This gear takes the first and largest reduction, 38 to 1, from a brass worm at 9,000 rpm, and drives a 30-tooth wheel of glass-filled nylon at a third of its own speed. The worm is single-start and right-handed, module 0.3, 5.6 mm in pitch diameter, with its thread 0.4 mm thick; its axis crosses at right angles, 8.5 mm from this gear's fixed 1.5 mm pin and 5 mm forward of the rear seat face. The front seat is at 7.5 mm, the driven wheel (module 0.4, shift -0.35) lies 7.95 mm away at 0.8 to 3.8, and its hub limits this gear to 6.3 mm of radius. Torque reaches 41 mN m at a stall; there is grease throughout, the worm turns both ways, and the yearly need is 300,000.

Sliding against brass at speed calls for a plastic that slips well, so the gear is moulded in acetal. Acetal also differs from the nylon wheel that it drives.

The ratio gives 38 teeth of module 0.3, and a tip radius of 6 mm fits inside the 6.3 allowed. The teeth follow the worm's helix of 3.1 degrees, so they lie in line with its thread. Acetal is the weaker partner, and the thin brass thread leaves room. I make its teeth 0.51 mm thick at the pitch line, where an even split would give 0.47.

The pinion has 10 teeth of module 0.4, shifted by 0.35 against undercut. At a stall they carry 41 / 2 = 21 N. They are 3.7 mm long over a 3 mm mate, and 0.85 mm of wall remains under their roots. The worm thrusts the gear forward as it drives the load out, and back as it returns: the hub's front end takes the first, and a small collar behind the pinion the second. A well in the hub's end keeps the gate's vestige below that face.

The model, in CadQuery:

```python
"""Worm wheel. Its teeth are a right-hand helix of the worm's lead angle.

z runs forward from the collar's end, which lies 0.1 mm in front of the rear seat face.
WHEEL_Y (hub's end, wheel's front, wheel's back, collar's end) and MOTOR_Y (the worm's axis) are depths that grow
toward the back, on a scale where the rear seat face lies at 14.1.
"""

from math import acos, atan, cos, degrees, pi, radians, sin, tan
import cadquery as cq

DRAFT = 0.5
FLOOR_R = 0.4
MOTOR_Y = 9.1
PRESSURE, DEDENDUM, ROOT_FILLET = 20, 1.25, 0.3
ADDENDUM = 1
PINION_TEETH = 10
WORM_WHEEL_TEETH = 38
WORM_M = 0.3
FIRST_M = 0.4
SHIFT = 0.35
PINION_THINNING = 0.04
WORM_WHEEL_THINNING = -0.12
WORM_PITCH_D = 5.6
BORE_LEAD_IN = 0.3
LEAD_ANGLE = atan(WORM_M / WORM_PITCH_D)  # 3.1 degrees: it locks down to a friction of 0.05
WORM_WHEEL_R = WORM_M * WORM_WHEEL_TEETH / 2
BORE_PLAY = 0.08
WHEEL_Y = (6.8, 7.4, 10, 14)
GEAR_WEB, COLLAR_L = 1.6, 0.3
WHEEL_HUB = 3.6
HUB_WELL_W, HUB_WELL_DEEP = 1.4, 0.5  # a well across the hub's end keeps the gate's vestige under the thrust face
SMALL_PIN = (1.5, 18)


def teeth(module, count, shift, thinning):
    """The outline of an involute wheel with a tooth on +X."""
    angle = radians(PRESSURE)
    pitch_r = module * count / 2
    base_r, tip_r, root_r = pitch_r * cos(angle), pitch_r + module * (ADDENDUM + shift), pitch_r - module * (DEDENDUM - shift)
    involute = lambda a: tan(a) - a
    at_base = (pi / 2 + 2 * shift * tan(angle) - thinning) / count + involute(angle)
    half = lambda r: at_base - involute(acos(min(base_r / r, 1)))
    first = base_r if base_r - root_r > ROOT_FILLET * module else root_r
    middle = (first + tip_r) / 2

    def point(r, side, tooth):
        a = 2 * pi * tooth / count + side * half(r)
        return (r * cos(a), r * sin(a))

    profile = cq.Workplane("XY").moveTo(*point(first, -1, 0))
    for k in range(count):
        profile = (
            profile.threePointArc(point(middle, -1, k), point(tip_r, -1, k))
            .lineTo(*point(tip_r, 1, k))
            .threePointArc(point(middle, 1, k), point(first, 1, k))
        )
        if root_r < first:
            profile = profile.lineTo(*point(root_r, 1, k))
        profile = profile.lineTo(*point(root_r, -1, k + 1))
        if root_r < first:
            profile = profile.lineTo(*point(first, -1, k + 1))
    face = cq.Face.makeFromWires(profile.close().val())
    roots = [v for v in face.Vertices() if v.Center().Length < root_r + 0.001]
    return face.fillet2D(ROOT_FILLET * module, roots).outerWire()


levels = WHEEL_Y
pin_d = SMALL_PIN[0]
pinion_module = FIRST_M
wheel = (WORM_M, WORM_WHEEL_TEETH, 0, WORM_WHEEL_THINNING)
hub_d = WHEEL_HUB
twist = degrees(tan(LEAD_ANGLE) / WORM_WHEEL_R)

hub_top, wheel_top, wheel_bottom, _ = (levels[-1] - y for y in levels)
module, count, shift, _ = wheel
bore_r, web_top = (pin_d + BORE_PLAY) / 2, wheel_bottom + GEAR_WEB
bore = [(0, 0), (bore_r + 0.15, 0), (bore_r, BORE_LEAD_IN), (bore_r, hub_top - BORE_LEAD_IN), (bore_r + 0.1, hub_top), (0, hub_top)]

collar = cq.Workplane("XY").circle(pinion_module * (PINION_TEETH / 2 + SHIFT - DEDENDUM) - 0.05).extrude(COLLAR_L)
pinion = (
    cq.Workplane("XY")
    .add(teeth(pinion_module, PINION_TEETH, SHIFT, PINION_THINNING))
    .toPending()
    .extrude(wheel_bottom - COLLAR_L)
    .translate((0, 0, COLLAR_L))
)
rim = teeth(*wheel)
sections = [
    rim.moved(cq.Location(cq.Vector(0, 0, z), cq.Vector(0, 0, 1), twist * (z - levels[-1] + MOTOR_Y)))
    for z in (wheel_bottom, wheel_top)
]
worm_wheel = cq.Workplane(obj=cq.Solid.makeLoft(sections, True))
recess = (
    cq.Workplane("XY", origin=(0, 0, web_top))
    .circle(module * (count / 2 + shift - DEDENDUM) - 1.1)
    .extrude(wheel_top - web_top)
)
hub = cq.Workplane("XY", origin=(0, 0, web_top)).circle(hub_d / 2).extrude(hub_top - web_top, taper=DRAFT)
well = (
    cq.Workplane("XY", origin=(0, 0, hub_top - HUB_WELL_DEEP))
    .moveTo((hub_d / 2 + 0.1) / 2, 0)
    .rect(hub_d / 2 + 0.1, HUB_WELL_W)
    .extrude(HUB_WELL_DEEP, taper=-5)
)

gear = (
    collar.union(pinion)
    .union(worm_wheel)
    .cut(recess)
    .union(hub)
    .edges(cq.selectors.BoxSelector((-1, -1, web_top - 0.01), (1, 1, web_top + 0.01)))
    .fillet(FLOOR_R)
    .cut(cq.Workplane("XZ").polyline(bore).close().revolve(360, (0, 0, 0), (0, 1, 0)))
    .cut(well)
)

result = gear
```
